- Closes the open end of a motor controller's housing on a drone where the leads come out, and holds the leads against vibration.
- Datum: middle of the opening's lower edge; y across, z up, mm.
- Opening: a plastic lid, 50 wide at the foot and 48 at the top, 24 high, with 3 mm upper corners. Below lies a foam gasket. The lid is screwed down last.
- The circuit board ends 13 inside the opening.
- Three motor leads, as a bundle of about 11, at y -13, z 9.
- Two supply leads, as a bundle of about 12, at y 3.7, z 9.
- One signal cable, 3.8 thick, at y 17, z 3.8.
- Leads are threaded through before they are soldered.
- IP55, outdoors, beside a warm motor; 16,000 yearly.

The lid comes down last, so it can do the squeezing. The bung follows the opening's shape but is 0.4 mm larger at the sides and top. Closing the lid presses it outward against the plastic and down onto the gasket, with no screws of its own.

It is moulded in EPDM, which stays elastic outdoors and near a warm motor. At 5 mm thick it grips the two bundles and the signal cable, and stays well clear of the board.

Three round holes take the leads: 11, 12 and 3.5 mm. At least 5 mm of rubber remains between them. The smallest is narrower than the 3.8 mm signal cable: with its lean it measures 3.5 to 3.7 mm, so the cable stretches it by 0.1 to 0.3 mm and is gripped and sealed. A hole of 4.2 mm, widening to 4.4, would leave the cable loose by 0.4 to 0.6 mm. There are no slits, since the leads are threaded before soldering, and a slit would be a leak. Round holes leave gaps between the wires of a bundle, so sealant goes in after threading.

Rim and holes lean 1° to leave the mould. The gate is on the foot, which lies on soft foam.

The part in FreeCAD (millimetres):

```python
"""Controller bung. Shuts the lid's end and grips the leads; the lid squeezes it.

Drawn lying flat: the program's x is the brief's y, its y is the brief's z plus 32, and its z points out of the housing.
"""

import math
import FreeCAD as App
import Part
from FreeCAD import Vector

ESC_W = 27
ESC_TOP = 58
ESC_WALL = 2
LID_FOOT = 32
BUNG_T = 5
BUNG_HOLES = {"phases": (-13, 41, 11), "power": (3.7, 41, 12), "drive": (17, 35.8, 3.5)}  # y, z, diameter; sealant fills between the wires, and the 3.8 drive cable stretches its hole


def sin(a):
    return math.sin(math.radians(a))


def tan(a):
    return math.tan(math.radians(a))


def outline(points, height=0.0):
    """A flat wire at the given height through corners (x, y) or (x, y, radius)."""
    corners, ends, edges = [Vector(p[0], p[1], height) for p in points], [], []
    for k, p in enumerate(corners):
        if len(points[k]) == 2:
            ends.append((p,))
            continue
        r = points[k][2]
        back = (corners[k - 1] - p).normalize()
        on = (corners[(k + 1) % len(corners)] - p).normalize()
        half = math.degrees(back.getAngle(on)) / 2
        ends.append((p + back * (r / tan(half)), p + (back + on).normalize() * (r / sin(half) - r), p + on * (r / tan(half))))
    for before, corner in zip(ends[-1:] + ends, ends):
        edges.append(Part.LineSegment(before[-1], corner[0]).toShape())
        if len(corner) > 1:
            edges.append(Part.Arc(*corner).toShape())
    return Part.Wire(edges)


def lid_section(inset, height=0.0, draft=0.0):
    """The lid's section, drawn in on every side by the draft over the height."""
    foot, r = ESC_W - inset, 5 - inset
    lean = 1 / (ESC_TOP - inset - LID_FOOT)  # each side leans in by 1 from foot to top
    shrink = height * tan(draft)
    side = shrink * math.hypot(1, lean)
    low, high = LID_FOOT + shrink, ESC_TOP - inset - shrink
    x_low = foot - (low - LID_FOOT) * lean - side
    x_high = foot - (high - LID_FOOT) * lean - side
    return outline([(-x_low, low), (x_low, low), (x_high, high, r - shrink), (-x_high, high, r - shrink)], height)


bung = Part.makeLoft([lid_section(ESC_WALL - 0.4), lid_section(ESC_WALL - 0.4, BUNG_T, 1)], True, True)
for y, z, d in BUNG_HOLES.values():
    bung = bung.cut(Part.makeCone(d / 2, d / 2 + BUNG_T * tan(1), BUNG_T, Vector(y, z, 0)))

result = bung
Part.show(result)
```
